Hold a depth camera in the nose of an indoor guide robot so that it looks forward and 40 degrees up. The camera weighs 75 g, measures 90 x 25 x 25 mm and has two M3 threads in its back, 45 mm apart. Take as datum the midpoint between two M4 threads, 48 mm apart across the robot, in the top of a steel bridge. The middle of the camera's back lies 49.8 mm ahead of it and 38 mm below. The bridge's top is flat to 5 mm ahead of the datum, then rounds down with a 20 mm radius. A plastic skin lies 6 mm above the bridge, and a wall stands 11 mm behind the datum. 300 are needed each year.

Two faces at a fixed angle make this a one-bend part: DC01, 2 mm, laser-cut, folded by 50 degrees and zinc plated. The fold alone sets the camera's view, so there is nothing to adjust.

The foot runs back 8 mm behind its screws, short of the wall. Foot and a low button head together stand 4.2 mm high under the skin's 6. The knee lies about 15 mm ahead of the screws, so that the leg passes the bridge's rounded edge with some 0.7 mm to spare.

The bracket is 67 mm wide, which leaves 11 mm of sheet outside the camera's screws. The load is slight: ten times the camera's weight, with its middle 59 mm ahead of the foot's screws, gives 7.4 x 59 / 39 = 11 MPa in the section through their holes.

CAD program (FreeCAD, mm):

```python
"""Camera bracket. Lies on the bridge and bends down behind the depth camera, parallel to its back.
The origin lies on the bridge's top at the foot's rear edge, 8 mm behind the brief's datum; +x is forward and +z up."""

import math
import FreeCAD as App
import Part
from FreeCAD import Vector

HALF_L = 385
SKIRT_Z = 27
LIP_Z = 58
CLEAR = {3: 3.4, 4: 4.5, 5: 5.5, 6: 6.6, 8: 9}
NOSE_DRAFT = 3
SHOULDER_ANGLE = 50
LIP_IN = (LIP_Z - SKIRT_Z) * math.tan(math.radians(NOSE_DRAFT))
WINDOW_Z = 89
BRIDGE_T = 8
BRACKET_T, BRACKET_R = 2, 2
CAMERA, CAMERA_BACK, CAMERA_SCREW_Y, CAMERA_FOOT_X, CAMERA_FOOT_SCREWS = (90, 25, 25), 4.5, 22.5, 277, [(285, -24), (285, 24)]
UP = Vector(0, 0, 1)
SIDES = (-1, 1)
CASTOR_H = 100  # height of the bridge's underside above the floor


def hole(point, way, diameter):
    """A drill through the sheet at that point, along that way."""
    return Part.makeCylinder(diameter / 2, 4 * BRACKET_T, point - way * (2 * BRACKET_T), way)


def round_bend(shape, corner, radius):
    """Rounds the edge along y whose middle is that corner."""
    edges = [e for e in shape.Edges if e.CenterOfMass.distanceToPoint(corner) < 0.01]
    return shape.makeFillet(radius, edges)


BRIDGE_TOP_Z = CASTOR_H + BRIDGE_T
slope = math.radians(SHOULDER_ANGLE)
SHOULDER_NORMAL = Vector(math.sin(slope), 0, math.cos(slope))
DOWNHILL = Vector(math.cos(slope), 0, -math.sin(slope))
WINDOW_PLACE = Vector(HALF_L - LIP_IN - (WINDOW_Z - LIP_Z) / math.tan(slope), 0, WINDOW_Z)
CAMERA_PLACE = WINDOW_PLACE - SHOULDER_NORMAL * (CAMERA_BACK + CAMERA[2])

origin = Vector(CAMERA_FOOT_X, 0, BRIDGE_TOP_Z)
back = CAMERA_PLACE - origin - SHOULDER_NORMAL * BRACKET_T
tip = back + DOWNHILL * (CAMERA[1] / 2)
knee = Vector(tip.x + tip.z / math.tan(slope), 0, 0)
outer_knee = knee + Vector(BRACKET_T * math.tan(slope / 2), 0, BRACKET_T)

# Section of the sheet, extruded across the bracket's width
half_width = CAMERA_SCREW_Y + 11
points = [Vector(0, 0, 0), knee, tip, tip + SHOULDER_NORMAL * BRACKET_T, outer_knee, Vector(0, 0, BRACKET_T)]
section = Part.Face(Part.makePolygon(points + points[:1]))
section.translate(Vector(0, -half_width, 0))
bracket = section.extrude(Vector(0, 2 * half_width, 0))
bracket = round_bend(bracket, knee, BRACKET_R)
bracket = round_bend(bracket, outer_knee, BRACKET_R + BRACKET_T)

holes = [hole(Vector(x - CAMERA_FOOT_X, y, 0), UP, CLEAR[4]) for x, y in CAMERA_FOOT_SCREWS]
holes += [hole(back + Vector(0, s * CAMERA_SCREW_Y, 0), SHOULDER_NORMAL, CLEAR[3]) for s in SIDES]
bracket = bracket.cut(holes)

result = bracket
Part.show(result)
```
